At the end of a delta robot's upper arm, two ball studs carry the forearm rods. This part joins them to the arm.

Datum: the shoulder axis; x along the arm's tube, y up, z across.

- The tube is a casting, 50 mm outside, ending at x 290. It is bored 42 mm, 26 mm deep. A 4 mm pin hole goes through its wall from above, at x 278.
- Ball centres: x 318.9, y -26, z ±40. Each stud's collar seats 15 mm inside its ball centre. Below the collar come a 10 mm pilot, 4 mm long, and an M8 thread that ends 18 mm from the seat.
- Each rod pushes or pulls with up to 650 N, in changing directions.
- The balls must stay parallel to the shoulder axis for life.
- Every gram is swung at up to 10 g.
- Painted surroundings, dry hall. 300 a year.

The ball seats need accuracy that a casting doesn't give, so the head is a separate piece, milled from 6061 block.

A spigot of 41.92 mm, 24 mm long, is bonded into the tube, and a 4 mm pin, set in from one side, fixes its angle. The balls lie 40 mm to the side of the tube's axis and 26 mm below it, so a rod that leans sideways has a lever of up to √(40² + 26²) = 47.7 mm. If only one rod carries its 650 N, the twist is up to 650 × 0.0477 = 31 N m. In the bond that is 31,000 / (2π × 21² × 24) = 0.47 MPa.

Outside, the head carries the 50 mm tube on. A lug 19 mm wide hangs from it round the balls' line, with 8 mm radii below. It is 50 mm across, so its two faces are the studs' seats.

Each seat has a 10 mm bore, 6.5 mm deep, which places the stud; the M8 thread runs right through behind it. That leaves the stud 11.5 mm in the thread.

A 34 mm bore from the spigot's end stops at the lug and removes mass where little is needed.

The model, in FreeCAD:

```python
"""Elbow head. The origin is on the tube's axis at the tube's end, 290 mm from the shoulder axis; x, y and z point as in the brief."""

from math import sqrt
import FreeCAD as App
import Part
from FreeCAD import Vector

ARM_LENGTH = 320
BALL_DROP = 26
ELBOW_X = sqrt(ARM_LENGTH**2 - BALL_DROP**2)
SLIP = 0.04
LEAD_IN = 0.5
TUBE_D = 50
TUBE_END = 290
HEAD_SEAT_D, HEAD_SEAT, PIN_D, PIN_X = 42, 24, 4, 278
BAR_W, BAR_R = 19, 8
HEAD_BORE = 34
LUG_X = ELBOW_X - TUBE_END
HEAD_END = LUG_X + BAR_W / 2
STUD_PILOT = 10
STUD_THREAD = 8
STUD_SINK = 6.5


def rod(d, start, end):
    """A cylinder on the tube's axis, from x = start to x = end."""
    cylinder = Part.makeCylinder(d / 2, end - start)
    cylinder.Placement = App.Placement(Vector(start, 0, 0), App.Rotation(Vector(1, 1, 1), 120))
    return cylinder


def bore(d, depth, mouth, direction, lead=0):
    """A flat-bottomed hole from its mouth along a direction, with a lead-in if asked."""
    hole = Part.makeCylinder(d / 2, depth, mouth, direction)
    if lead:
        hole = hole.fuse(Part.makeCone(d / 2 + lead, d / 2, lead, mouth, direction))
    return hole


lug = Part.makeBox(BAR_W, BALL_DROP + BAR_W / 2, TUBE_D,
                   Vector(LUG_X - BAR_W / 2, -BALL_DROP - BAR_W / 2, -TUBE_D / 2))
corners = [e for e in lug.Edges
           if e.CenterOfMass.y < -BALL_DROP and abs(e.Length - TUBE_D) < 1e-6]
lug = lug.makeFillet(BAR_R, corners)

head = rod(TUBE_D, 0, HEAD_END).fuse(lug).removeSplitter()
head = head.fuse(rod(HEAD_SEAT_D - 2 * SLIP, -HEAD_SEAT, 0)).removeSplitter()
head = head.makeChamfer(LEAD_IN, [e for e in head.Edges if abs(e.CenterOfMass.x + HEAD_SEAT) < 1e-4])

head = head.cut(rod(HEAD_BORE, -HEAD_SEAT, LUG_X - BAR_W / 2))
for side in (1, -1):
    mouth = Vector(LUG_X, -BALL_DROP, side * TUBE_D / 2)
    head = head.cut(bore(STUD_PILOT, STUD_SINK, mouth, Vector(0, 0, -side), 0.3))
head = head.cut(bore(STUD_THREAD, TUBE_D, Vector(LUG_X, -BALL_DROP, -TUBE_D / 2), Vector(0, 0, 1)))
head = head.cut(bore(PIN_D, 10, Vector(PIN_X - TUBE_END, TUBE_D / 2, 0), Vector(0, -1, 0)))

result = head.removeSplitter()
Part.show(result)
```
